- One side of a toy crawler's rear leg; the same piece serves left and right.
- Datum: the wheel axle's centre; u up the leg, v outward.
- 2 mm shafts pass at (0, 0), at the hinge (92, 9.5) and at a pulled rod (73, 9.5).
- A battery holder 57 mm long rests on the plate, centred at u = 37, with its underside at v = 12.5.
- A tie plate 2 mm thick has tabs 4.6 mm wide at u = 21 and 53, with its upper face at v = 7.6.
- Loads: 3.9 N up at the axle, 28 N on the rod.
- Room: wheels of 26 mm keep the axle 13 mm off the floor; a pulley passes below v = -8; a wheel hub turns 2.9 mm outside the plate's inner face.
- Indoors; 100,000 a year.

A flat outline with a notch and five openings is quick to laser-cut, and 2 mm plywood leaves 0.9 mm to the wheel's hub.

The plate is 25 mm wide. The notch is 57.5 mm long, 0.5 more than the holder, and leaves 15.5 mm of depth below it. At the notch's upper end, 3.9 N x 66 mm = 257 N mm on 2 x 15.5² / 6 = 80 mm³ makes about 3 MPa, so the notch costs no strength that matters.

The slots for the tie plate are 4.5 mm long, 0.1 less than its tabs, so the frame holds together in a child's hands during the build. They are 2.3 mm high, which allows for plywood that runs thick. Between slots and notch 4.9 mm of wood remains.

The shafts' holes are 2.25 mm. The heel is an arc round the axle with 1.9 mm of wood outside the hole, well off the floor, and the top is a half circle.

The model, in build123d:

```python
"""Rear plate."""

from build123d import *

PLY = 2
RUN_D = 2.25  # a shaft running in plywood
NIB_W, NIB_H = 0.8, 0.25  # the stubs of the bridges that hold a piece in the kit's sheet
HINGE_TO_ROD = 19
EDGE = 3  # from a corner hole to the edges
REAR_W = 25
REAR_MID = REAR_W / 2 - EDGE
REAR_HINGE_U = 92
REAR_TIP, REAR_NIB_U = 4.5, 10
HEEL = [(-2, -EDGE), (-1.5, 13), (6, 20)]  # the arc round the axle's end
TRAY_U, TRAY_V, NOTCH_PLAY = 37, 12.5, 0.5
TAB_W, TAB_PITCH, TAB_TOP, TAB_PRESS, SLOT_H = 4.6, 32, 7.6, 0.1, 2.3
TRAY_L = 57

top, crown = REAR_W - EDGE, REAR_HINGE_U + REAR_TIP - REAR_W / 2
notch = TRAY_L + NOTCH_PLAY
with BuildPart() as plate:
    with BuildSketch():
        with BuildLine():
            ThreePointArc(*HEEL)
            Polyline(HEEL[-1], (TRAY_U - notch / 2, HEEL[-1][1]), (TRAY_U - notch / 2, TRAY_V), (TRAY_U + notch / 2, TRAY_V), (TRAY_U + notch / 2, top), (crown, top))
            ThreePointArc((crown, top), (crown + REAR_W / 2, REAR_MID), (crown, -EDGE))
            Line((crown, -EDGE), HEEL[0])
        make_face()
        with Locations((REAR_NIB_U, -EDGE)):
            Rectangle(NIB_W, 2 * NIB_H)
        with Locations((0, 0), (REAR_HINGE_U, REAR_MID), (REAR_HINGE_U - HINGE_TO_ROD, REAR_MID)):
            Circle(RUN_D / 2, mode=Mode.SUBTRACT)
        with Locations((TRAY_U, TAB_TOP - SLOT_H / 2)), GridLocations(TAB_PITCH, 0, 2, 1):
            Rectangle(TAB_W - TAB_PRESS, SLOT_H, mode=Mode.SUBTRACT)
    extrude(amount=PLY, dir=(0, 0, 1))

result = plate.part
```
